- Wheel rim for an indoor robot car, four per car, 6,000 a year.
- Datum: the wheel's axis, at its inner side face; distances run outward, in mm.
- Drive: a 12 mm hexagon that ends at 12.5 and is 5.5 long. Behind it the drive piece is 13 across.
- Held by an M4 x 8 pan-head screw from outside, with 5.5 of thread to engage.
- Tyre: 26 wide, rubber. Its two beads are 45.6 inside when relaxed and lie from 2 to 4.2 in from each side. Its sidewalls close on a 51 diameter.
- A foam ring, 47.6 inside and 17 wide, sits between the beads.
- Loads: 0.29 N m of torque; 60 N on the tyre when it comes off a sill.
- The outside is on show, and the tyre must be replaceable by hand.

At 6,000 a year a mould pays, and ABS suits it: tough in knocks and easy to give a mirror coat.

The tyre sits in a channel 47.6 in diameter between two lips of 51, each 2 wide. The beads are stretched by 1 on the radius, so they grip without glue. The channel is an undercut, so the mould has two slides that part sideways. The barrel wall under it is 1.3 to 1.6.

The hub's pocket is 12.2 across flats and 5 deep, slightly wider at its mouth for release. Its floor is 2.5 thick, which leaves the M4 x 8 screw the 5.5 of thread it needs. The drive piece stops on that floor, with 0.5 free behind the hub.

Ten spokes, 3 wide at the hub and 3.6 at their outer ends, join hub and barrel; their number is a matter of looks. The plastic enters through the hub, and the sprue is drilled out to make the 4.3 screw hole.

CAD program (build123d, mm):

```python
"""Rim."""

from build123d import *

CLEAR = {2: 2.4, 2.5: 2.9, 3: 3.4, 4: 4.3}
TYRE_W = 26.0
RIM_D = 51.0
RIM_SEAT_D = 47.6
RIM_LIP = 2.0
RIM_BORE = 44.4
SPOKES = 10
SPOKE_W = (3.0, 4.2)
SPOKE_FRONT = [(6.5, 16.6), (14, 22.4), (23.6, 25.8)]
SPOKE_BACK = [(8.4, 13.5), (14, 18.8), (22.2, 22.4)]
HUB_BACK = 7.5
HUB_SEAT = 12.5
HUB_FACE = 15.0
HEX_AF = 12.0  # the 12 mm hexagon of model-car wheels
HEX_PLAY = 0.2
CUT = Mode.SUBTRACT


def profile(*points):
    """A half section of (radius, height) corners, to be revolved about z."""
    return Face(Wire.make_polygon([(r, 0, z) for r, z in points]))


def hexagon(across_flats, z=0.0, turn=0):
    with BuildSketch(Plane.XY.offset(z)) as sketch:
        RegularPolygon(across_flats / 2, 6, major_radius=False, rotation=turn)
    return sketch.sketch


lip, seat, bore = RIM_D / 2, RIM_SEAT_D / 2, RIM_BORE / 2
(hub_r, hub_z), _, (_, waist) = SPOKE_BACK
with BuildPart() as rim:
    with BuildSketch(Plane.XZ):
        with BuildLine():
            ThreePointArc(*SPOKE_FRONT)
            ThreePointArc(*SPOKE_BACK)
            Polyline(SPOKE_BACK[0], (SPOKE_FRONT[0][0], hub_z), SPOKE_FRONT[0])
            Polyline(SPOKE_BACK[-1], (bore + 0.6, waist), (SPOKE_FRONT[-1][0], TYRE_W - 1.4), SPOKE_FRONT[-1])
        make_face()
    revolve()
    with BuildSketch(Plane.XY.offset(hub_z - 1)):
        with PolarLocations(0, SPOKES):
            Polygon((6, -SPOKE_W[0] / 2), (lip, -SPOKE_W[1] / 2), (lip, SPOKE_W[1] / 2), (6, SPOKE_W[0] / 2), align=None)
    extrude(amount=TYRE_W - hub_z + 1, taper=1, mode=Mode.INTERSECT)
    revolve(profile((bore + 0.3, 0), (lip - 0.4, 0), (lip, 0.4), (lip, RIM_LIP - 0.1), (seat, RIM_LIP), (seat, TYRE_W - RIM_LIP), (lip, TYRE_W - RIM_LIP + 0.1),
                    (lip, TYRE_W - 0.4), (lip - 0.4, TYRE_W), (23.5, TYRE_W), (23.2, TYRE_W - 0.9), (bore + 0.1, TYRE_W - 1.1), (bore, waist)))
    revolve(profile((CLEAR[4] / 2, HUB_BACK), (hub_r - 0.1, HUB_BACK), (hub_r, hub_z), (hub_r - 0.8, 16.4), (5.8, 17.8), (4.5, 17.8), (4.3, HUB_FACE), (CLEAR[4] / 2, HUB_FACE)))
    extrude(hexagon(HEX_AF + HEX_PLAY, HUB_SEAT, 90), HUB_BACK - HUB_SEAT, taper=-0.6, mode=CUT)
    revolve(profile((0, HUB_BACK), (6.6, HUB_BACK), (5.9, HUB_BACK + 0.7), (0, HUB_BACK + 0.7)), mode=CUT)

result = rim.part
```
